Under the robot's turning column, two cable bundles up to 33 mm thick roll round the vertical axis. We need a smooth ceiling between them and the cast ribs above. Measure radii from that axis and angles from the robot's front.

- The ribs are 10 mm wide, every 30° except at 180°, and reach from radius 255 to 380.
- M4 holes are at radius 314, at 0°, ±60° and ±120°.
- Cable clamps sit on the ceiling with their bundles at radius 362. Their M8 screws are at radius 332, at 135° and 222°.
- The bundles rise into the column between 168° and 186°, through a slot from radius 270 to 328, and need room to sweep in.
- Cast bosses stand at radius 388 and reach down past the ceiling. At its level they are 17.5 mm in diameter.

The hall is at 5 to 45 °C. The load is only the bundles' light rubbing. We build 300 a year.

The bundles rub on this piece at every swing, so I want a slippery plastic that needs no grease. Acetal sheet does that, and a flat ring can be laser cut without tooling.

The ring is 3 mm thick and runs from 604 to 752 mm diameter. It covers the bundles' track at radius 362 and stays 3 mm clear of the cast bosses. Inside, it leaves 9 mm of material beyond the M4 holes.

A 64° notch, open to the inside and cut out to radius 354, gives the bundles room to sweep in and rise. A 22 mm rim remains there and keeps the ring in one piece.

Acetal grows about 0.7 mm at the screw circle for 20 °C. The M4 screws therefore pass through 5.5 mm holes and the M8 screws through 11 mm holes, so the sheet can move instead of buckling.

The model, in CadQuery:

```python
"""Skirt liner."""

import math
import cadquery as cq


def polar(radius, angle):
    return radius * math.cos(math.radians(angle)), radius * math.sin(math.radians(angle))


CLEAR = {3: 3.4, 4: 4.5, 5: 5.5, 6: 6.6, 8: 9, 10: 11, 12: 13.5, 16: 17.5, 20: 22, 24: 26}
SKIRT_R = 362
SKIRT_ANGLES = (222, 135)
RISER_R = 299
LINER_T = 3
SKIRT_LINER = (604, 752)
LOOP_SCREW = (0, 30)
SKIRT_LINER_SCREWS = [polar(314, angle) for angle in range(-120, 121, 60)]


def sector(r0, r1, angle, middle):
    start, end = middle - angle / 2, middle + angle / 2
    return (
        cq.Workplane("XY")
        .moveTo(*polar(r0, start))
        .lineTo(*polar(r1, start))
        .threePointArc(polar(r1, middle), polar(r1, end))
        .lineTo(*polar(r0, end))
        .threePointArc(polar(r0, middle), polar(r0, start))
        .close()
    )


SKIRT_CLAMP_SCREWS = [polar(SKIRT_R - LOOP_SCREW[1], angle) for angle in SKIRT_ANGLES]

liner = (
    cq.Workplane("XY")
    .circle(SKIRT_LINER[1] / 2)
    .circle(SKIRT_LINER[0] / 2)
    .extrude(LINER_T)
    .pushPoints(SKIRT_LINER_SCREWS)
    .circle(CLEAR[5] / 2)  # wide, as acetal grows with warmth
    .cutBlind(LINER_T)
    .pushPoints(SKIRT_CLAMP_SCREWS)
    .circle(CLEAR[10] / 2)
    .cutBlind(LINER_T)
)

window = sector(RISER_R, SKIRT_R - 8, 64, sum(SKIRT_ANGLES) / 2).extrude(LINER_T)  # the cables rise here

result = liner.cut(window)
```
